- Cross member of a scissor lift's inner frame. Two of them keep the frame's arms parallel; 240 a year.
- Arms: 100 mm high, with inner faces 506 mm apart. From the frame's centre shaft, the members sit 500 and 950 mm toward the upper end.
- When the lift is down, the deck's beams lie close above. Nothing may stand out above or below the arms.
- Worst load: 250 kg at the deck's outer edge on one side only. It presses one arm down against the other with about 3 kN.
- The frame must not twist visibly under pickers who walk about.
- Outdoors, painted with the frame.

Uneven loading twists the frame, and a closed section resists that far better than a channel or flat of the same weight. I choose rectangular tube, 100 x 80 x 5 mm in S355, sawn square to 506 mm and welded between the arms.

The 100 mm side lies along the arms, which gives a long weld against racking. The 80 mm height leaves 10 mm inside the arms' depth above and below, so the tube clears the deck's beams when the lift folds.

Strength is not the limit. If one tube took the whole 3 kN step, its ends would see 3 kN x 253 mm = 0.76 kNm. On 40 cm³ that is 19 MPa. The section is chosen for stiffness.

The part in FreeCAD (millimetres):

```python
"""Inner tube."""

import FreeCAD as App
import Part
from FreeCAD import Vector

ARM = (60, 100, 8)
INNER_X = 283
INNER_TUBE = (100, 80, 5)

INNER_FACE = INNER_X - ARM[0] / 2


def rounded_bar(width, height, radius):
    """Solid bar along x with rounded long edges, centred on the origin."""
    bar = Part.makeBox(2 * INNER_FACE, width, height, Vector(-INNER_FACE, -width / 2, -height / 2))
    long_edges = [e for e in bar.Edges if e.BoundBox.XLength > INNER_FACE]
    return bar.makeFillet(radius, long_edges)


def rhs(width, height, wall):
    """Rectangular hollow section."""
    outer = rounded_bar(width, height, 2 * wall)
    inner = rounded_bar(width - 2 * wall, height - 2 * wall, wall)
    return outer.cut(inner)


def make_inner_tube():
    return rhs(*INNER_TUBE)


result = make_inner_tube()
Part.show(result)
```
